In the greased gearbox of a track drive, this shaft takes torque from one gear wheel and passes it on through a 17-tooth pinion of module 1.25. It turns at about 700 rpm with 3.2 N m, and 6.4 N m at peak. Measured from the inner face of the first bearing, the wheel sits from 2 to 12 mm (bore 12 mm, 4 mm key), and the driven gear, 12 mm wide, from 24 to 36 mm. The second bearing's inner face is at 40 mm. Both bearings are 10 x 22 x 6 mm. The yearly need is 40.

The first question is whether the pinion can be a separate gear. Its root diameter is 18.1 mm. Over a 12 mm shaft with a keyway, only 1.3 mm of wall would remain, so the teeth are cut on the shaft itself.

At peak the teeth carry 6.4 / 0.0106 = 600 N. Over 12 mm of width that is about 135 MPa in bending. The small pinion meets every tooth four times as often as its wheel, so I choose 16MnCr5: turned, hobbed, case-hardened and ground on its seats.

The pinion is 15 mm long, 1.5 mm over the driven gear at each end, so small axial errors cost no contact. The wheel is pressed on a 12.03 mm seat against a 17 mm collar, and the key takes the torque. Journals of 10 mm fit the bearings. The far shoulder stops 0.4 mm short of its bearing, which leaves the shaft free to expand.

The part in CadQuery (millimetres):

```python
"""Second shaft."""

import math
import cadquery as cq


def polar(centre, radius, angle):
    return centre[0] + radius * math.cos(math.radians(angle)), centre[1] + radius * math.sin(math.radians(angle))


KEYWAY = {2: (1.2, 1), 3: (1.8, 1.4), 4: (2.5, 1.8), 5: (3, 2.3), 6: (3.5, 2.8), 8: (4, 3.3)}  # DIN 6885: depth in shaft and hub
SMALL_BEARING = (10, 22, 6)  # 6900
END_FLOAT = 0.4  # of a shaft or wheel between its bearings
TIGHT = 0.03  # of a press fit
PINION = 17
STAGES = ((1, 72), (1.25, 68), (1.5, 60))  # module and the wheel's teeth, from the motor on
BACKLASH = 0.1
GEARS = ((248, 10, 12, 4), (270, 12, 16, 5), (249, 17, 20, 6))  # each wheel's x, width, bore and key
BOSS_X, COVER_BOSS_X = 246, 286  # the faces between which the gears run


def shaft_keyway(d, width, length, z):
    """A closed keyway at +X, its middle at z."""
    return cq.Workplane("YZ", origin=(d / 2 - KEYWAY[width][0], 0, z)).slot2D(length, width, 90).extrude(width)


def stepped(start, outside, edge):
    """Half the section of a turned piece from z = start: steps of (diameter, z at which it ends), corners chamfered."""
    corners = [cq.Vector(0, start)]
    begin = start
    for d, end in outside:
        corners += [cq.Vector(d / 2, begin), cq.Vector(d / 2, end)]
        begin = end
    corners.append(cq.Vector(0, begin))

    points = []
    for before, here, after in zip(corners[-1:] + corners, corners, corners[1:] + corners[:1]):
        a, b = here - before, after - here
        if here.x and a.cross(b).z > 0:
            points += [here - a.normalized() * edge, here + b.normalized() * edge]
        else:
            points.append(here)
    return cq.Workplane("XZ").polyline([(p.x, p.y) for p in points]).close()


def gear_outline(plane, module, teeth):
    """20 degree involute teeth, one of them on +X."""
    pitch_r, angle = module * teeth / 2, math.radians(20)
    base_r, foot_r, tip_r = pitch_r * math.cos(angle), pitch_r - module, pitch_r + module

    def half(r):
        roll = math.acos(min(base_r / r, 1))
        return math.degrees((math.pi * module - BACKLASH) / (4 * pitch_r) + math.tan(angle) - angle - math.tan(roll) + roll)

    radii = [foot_r + (tip_r - foot_r) * k / 4 for k in range(5)]
    outline = plane.moveTo(*polar((0, 0), foot_r, -half(foot_r)))
    for k in range(teeth):
        middle, step = 360 * k / teeth, 360 / teeth
        rising, falling = ([polar((0, 0), r, middle + side * half(r)) for r in radii] for side in (-1, 1))
        outline = (
            outline.spline(rising[1:], includeCurrent=True)
            .threePointArc(polar((0, 0), tip_r, middle), falling[-1])
            .spline(falling[-2::-1], includeCurrent=True)
            .threePointArc(polar((0, 0), pitch_r - 1.25 * module, middle + step / 2), polar((0, 0), foot_r, middle + step - half(foot_r)))
        )
    return outline.close()


def tip_d(module, teeth):
    return module * (teeth + 2)


def tooth_gaps(module, teeth, z0, z1):
    blank = cq.Workplane("XY", origin=(0, 0, z0)).circle(tip_d(module, teeth) / 2 + 1)
    return gear_outline(blank, module, teeth).extrude(z1 - z0)


JOURNAL, SHOULDER_D = SMALL_BEARING[2], 13
PINIONS = tuple((x - over - BOSS_X, x + width + over - BOSS_X) for (x, width, *_), over in zip(GEARS, (1, 1.5, 1.5)))  # from and to, beside each wheel
GEAR_SPAN = COVER_BOSS_X - BOSS_X
KEYS = tuple((x + width / 2 + shift - BOSS_X, length) for (x, width, *_), shift, length in zip(GEARS, (-0.5, 0.5, 0.5), (10, 12, 14)))  # middle and length

x, width, bore, key = GEARS[0]
section = stepped(
    -JOURNAL,
    (
        (SMALL_BEARING[0], 0),
        (bore + TIGHT, x + width - BOSS_X),
        (17, PINIONS[1][0]),
        (tip_d(STAGES[1][0], PINION), PINIONS[1][1]),
        (SHOULDER_D, GEAR_SPAN - END_FLOAT),
        (SMALL_BEARING[0], GEAR_SPAN + JOURNAL),
    ),
    edge=0.4,
)
shaft = (
    section.revolve(360, (0, 0), (0, 1))
    .cut(tooth_gaps(STAGES[1][0], PINION, *PINIONS[1]))
    .cut(shaft_keyway(bore, key, KEYS[0][1], KEYS[0][0]))
)

result = shaft
```
